This is the lower half of a take-apart tripod leg; we need 9,000 a year. Datum is its top end, which butts on the upper half, a 20 x 20 x 1.5 mm square steel tube, and passes the thrust to it.

A spigot of 16 mm square tube is to be fixed inside for good, with 70 mm of its length in this piece and 110 mm standing out. At the bottom goes a forged foot, whose ball centre must lie 862 mm below the datum. The foot is 90 mm from its seat on the tube to that centre, and its shank reaches 16 mm up inside.

The foot load of 117 N bends the leg with 33 Nm at the datum. The leg stands in wet grass all season and is coated black after joining. Any rain that gets in must be able to leave.

To butt squarely and look like one leg, this half takes the same section as its neighbour: 20 x 20 x 1.5 mm S235 tube. Sawn square, it is 772 mm long, which is 862 less the 90 mm foot. At 33 Nm the plain tube sees under 60 MPa.

The spigot can't be welded round the joint, because a bead there would hold the butting ends apart. Instead a 6 mm hole goes through both the inner and outer faces, 45 mm below the top, and plug welds through them fix the spigot from two sides. That is well within its 70 mm of overlap.

A 4 mm drain goes through the inner face 18 mm above the lower end. Its bottom edge is level with the top of the foot's shank, so hardly any water stays behind. All holes are drilled in one jig.

CAD program (FreeCAD, mm):

```python
"""Lower tube. Its lower end is at z = 0 and z points up the leg; the datum, the seam with the upper half, is at z = LOWER_L. The inner face is at -x."""

import FreeCAD as App
import Part
from FreeCAD import Vector

TUBE, TUBE_R = 20, 2
TUBE_WALL = 1.5
LOWER_L = 772
PLUG_WELD_D, PLUG_WELD_AT = 6, 45  # holes below the seam, through which the spigot is welded on two opposite faces; the welds fill them
DRAIN_D, DRAIN_AT = 4, 18  # lets the rain out above the foot


def rounded_bar(side, corner, length):
    bar = Part.makeBox(side, side, length, Vector(-side / 2, -side / 2, 0))
    upright = [e for e in bar.Edges if abs(e.tangentAt(e.FirstParameter).z) > 0.5]
    return bar.makeFillet(corner, upright)


def square_tube(side, wall, corner, length):
    bore = rounded_bar(side - 2 * wall, corner - wall, length)
    return rounded_bar(side, corner, length).cut(bore)


plug_welds = Part.makeCylinder(
    PLUG_WELD_D / 2, 2 * TUBE, Vector(-TUBE, 0, LOWER_L - PLUG_WELD_AT), Vector(1, 0, 0)
)
drain = Part.makeCylinder(
    DRAIN_D / 2, TUBE / 2, Vector(-TUBE / 2, 0, DRAIN_AT), Vector(1, 0, 0)
)

result = square_tube(TUBE, TUBE_WALL, TUBE_R, LOWER_L).cut(plug_welds).cut(drain)
Part.show(result)
```
